Round the mouth of a laboratory oven's vacuum chamber goes a flange that stiffens the walls and hangs the chamber's front end in the cabinet. The chamber is 237 mm square outside with corners of 14 radius, its walls are 4 thick and 305 deep, and vacuum presses them in with 0.1 MPa at up to 210 °C; the flange's front face lies 20 behind the chamber's front edge. Eight M4 studs on it, at (±129, ±70) and (±70, ±129) from the centre line, pass through insulating spacers 12 across into the cabinet's front frame and carry 140 N of weight and up to 115 N of rearward push, from the door's springs or from purge gas; glass wool leaves a recess 277 square, and 500 are made a year.

A flat ring on edge to the wall is a simple stiffener for a square mouth. This one is 3 mm stainless 304, the same steel as the chamber it is stitch welded to, and is laser cut. It is 275 mm square outside and 237.4 inside, so it slips over the chamber with 0.2 mm all round and is 18.8 mm wide. Against the vacuum that gives 3 x 18.8³ / 12 = 1660 mm⁴, as much as the whole depth of the wall, 305 x 4³ / 12 = 1630. The width also suits the spacers: each lies wholly on the ring, with 2.5 mm left outside it. The load is small, 140 / 8 = 18 N across each stud and 115 / 8 = 14 N along it. The studs are welded on, so the ring has no holes. Its outer corners have a 12 mm radius.

The part in FreeCAD (millimetres):

```python
"""Chamber flange. Stitched on outside. It stiffens the mouth; its studs carry the spacers and lead the chamber into the front frame."""

import FreeCAD as App
import Part
from FreeCAD import Vector

ROOM = 229
WALL = 4
WALL_R = 10
SHELL = ROOM + 2 * WALL
FLANGE_T = 3
FLANGE_SIZE = 275
FLANGE_R = 12


def rounded_square(size, r, height):
    box = Part.makeBox(size, size, height, Vector(-size / 2, -size / 2, 0))
    uprights = [e for e in box.Edges if e.BoundBox.ZLength > height / 2]
    return box.makeFillet(r, uprights)


def square_ring(outer, outer_r, inner, inner_r, height):
    return rounded_square(outer, outer_r, height).cut(rounded_square(inner, inner_r, height))


ring = square_ring(FLANGE_SIZE, FLANGE_R, SHELL + 0.4, WALL_R + WALL, FLANGE_T)

result = ring
Part.show(result)
```
